- First pinion of a door drive: it takes the motor's torque from a hollow steel shaft into a wheel. 5.72 N·m rated, 11.4 peak, 2,500 rpm, in oil.
- Datum: the shaft's front face. The shaft is 28 mm across there, with a 12 mm bore 17 mm deep. A bearing seat starts 16 mm behind the face and must not be swollen.
- Wheel: 57 teeth, normal module 1, 20°, right-hand helix of 16.4°, profile shift -0.35, 16 mm wide. Its middle lies 9.5 mm ahead of the datum, its axis 37 mm away.
- Ratio 4.07.
- Tooth flanks cannot be ground after hardening.

The ratio gives 14 teeth, left-handed. Without correction 14 teeth would be undercut at this helix, so the profile is shifted by +0.35, which also cancels the wheel's shift and keeps the 37 mm centres.

The root is only 12.8 mm across, too small for a bore and key. The pinion therefore has a solid shank, ground to 12.04 mm and pressed into the shaft. The 0.04 mm of interference gives about 285 MPa and, at a friction of 0.12, grips with roughly 100 N·m against 11.4. The shank is 15 mm long and so ends 1 mm before the bearing seat. Being thinner than the root, it also lets the hob run out.

The teeth are 19 mm wide and overlap the wheel by 1.5 mm at each end. 16MnCr5 is hobbed, then case-hardened; the teeth are cut 0.08 mm thin because distortion stays in them.

The model, in build123d:

```python
"""Input pinion. z runs forward along its axis from the middle of the teeth; the shaft's front face, the datum, lies at z = -9.5."""

import math
from build123d import *

IN_Z = 85  # motor and input axis
MID_Z = 122  # countershaft
LEAD_IN = 0.5  # chamfer of seats, spigots and shaft steps
PRESS = 0.04  # a hub's seat on its shaft, ground: twice the scatter of the two
FIRST_M, FIRST_PINION, FIRST_WHEEL, FIRST_CENTRES, FIRST_SHIFT = 1, 14, 57, MID_Z - IN_Z, 0.35
PRESSURE_ANGLE, BACKLASH = 20, 0.08
FIRST_HELIX = math.degrees(math.acos(FIRST_M * (FIRST_PINION + FIRST_WHEEL) / (2 * FIRST_CENTRES)))
INPUT_GEAR = (FIRST_M, FIRST_PINION, FIRST_SHIFT, -FIRST_HELIX, 19)


def pitch_d(gear):
    return gear[0] * gear[1] / math.cos(math.radians(gear[3]))


def tip_d(gear):
    return pitch_d(gear) + 2 * gear[0] * (1 + gear[2])


PINION_END, PINION_STEPS = INPUT_GEAR[4] / 2, [(tip_d(INPUT_GEAR), INPUT_GEAR[4]), (12 + PRESS, 15)]
ON_BASE = (Align.CENTER, Align.CENTER, Align.MIN)


def revolved(points):
    """A solid of revolution about z from (diameter, level) points."""
    with BuildPart() as solid:
        with BuildSketch(Plane.XZ):
            with BuildLine():
                Polyline(*[(d / 2, z) for d, z in points], close=True)
            make_face()
        revolve(axis=Axis.Z)
    return solid.part


def shoulders(end, steps):
    """The levels at which a shaft's steps begin and end."""
    return [end - sum(length for _, length in steps[:k]) for k in range(len(steps) + 1)]


def shaft_outline(end, steps, sharp=()):
    """(diameter, level) points from front to rear, with a lead-in on each step that isn't listed as sharp."""
    points, z = [], shoulders(end, steps)
    for k, (d, _) in enumerate(steps):
        before, after = (steps[j][0] if 0 <= j < len(steps) else 0 for j in (k - 1, k + 1))
        front, rear = (0 if k in sharp else min(LEAD_IN, max(d - other, 0) / 6) for other in (before, after))
        points += [(d - 2 * front, z[k]), (d, z[k] - front)] if front else [(d, z[k])]
        points += [(d, z[k + 1] + rear), (d - 2 * rear, z[k + 1])] if rear else [(d, z[k + 1])]
    return points


def shaft(end, steps, sharp=()):
    points = shaft_outline(end, steps, sharp)
    return revolved([(0, points[0][1]), *points, (0, points[-1][1])])


def tooth_outline(gear, play=-BACKLASH):
    """The cross-section of an involute gear, with a tooth on +x."""
    module, teeth, shift, helix, _ = gear
    normal = math.radians(PRESSURE_ANGLE)
    across = math.atan(math.tan(normal) / math.cos(math.radians(helix)))
    pitch, tip = pitch_d(gear) / 2, tip_d(gear) / 2 + max(play, 0)
    base, root = pitch * math.cos(across), pitch - module * (1.25 - shift) + 3 * max(play, 0)

    def half_tooth(r):
        angle = math.acos(min(base / r, 1))
        return (math.pi / 2 + 2 * shift * math.tan(normal)) / teeth + play / (2 * pitch) + math.tan(across) - across - math.tan(angle) + angle

    start = root + 0.35 * module
    flank = [(root, half_tooth(start) + 0.15 * module / root)] + [(r, half_tooth(r)) for r in (start + (tip - start) * k / 4 for k in range(5))]
    with BuildSketch() as section:
        with BuildLine():
            for k in range(teeth):
                def at(r, a, k=k):
                    return r * math.cos(a + 2 * math.pi * k / teeth), r * math.sin(a + 2 * math.pi * k / teeth)
                Spline(*[at(r, -a) for r, a in flank])
                ThreePointArc(at(tip, -flank[-1][1]), at(tip, 0), at(*flank[-1]))
                Spline(*[at(r, a) for r, a in flank[::-1]])
                ThreePointArc(at(*flank[0]), at(root, math.pi / teeth), at(root, 2 * math.pi / teeth - flank[0][1]))
        make_face()
    return section.sketch


def lead(gear):
    """How far a tooth's helix runs in one turn."""
    return math.pi * pitch_d(gear) / math.tan(math.radians(gear[3]))


def toothed(gear, start):
    """A gear's teeth over its face width, from level start up; at that level a tooth lies on +x."""
    section = tooth_outline(gear).face().moved(Location((0, 0, start)))
    if not gear[3]:
        return Solid.extrude(section, (0, 0, gear[4]))
    return Solid.extrude_linear_with_rotation(section, (0, 0, start), (0, 0, gear[4]), 360 * gear[4] / lead(gear))


end = PINION_END
steps = PINION_STEPS
k = 0
gear = INPUT_GEAR
collar = None

z = shoulders(end, steps)
with BuildPart() as part:
    add(shaft(end, steps, sharp=(k, collar)))
    with Locations((0, 0, z[k + 1])):
        Cylinder(steps[k][0], gear[4], align=ON_BASE, mode=Mode.SUBTRACT)
    add(toothed(gear, z[k + 1]))

result = part.part
```
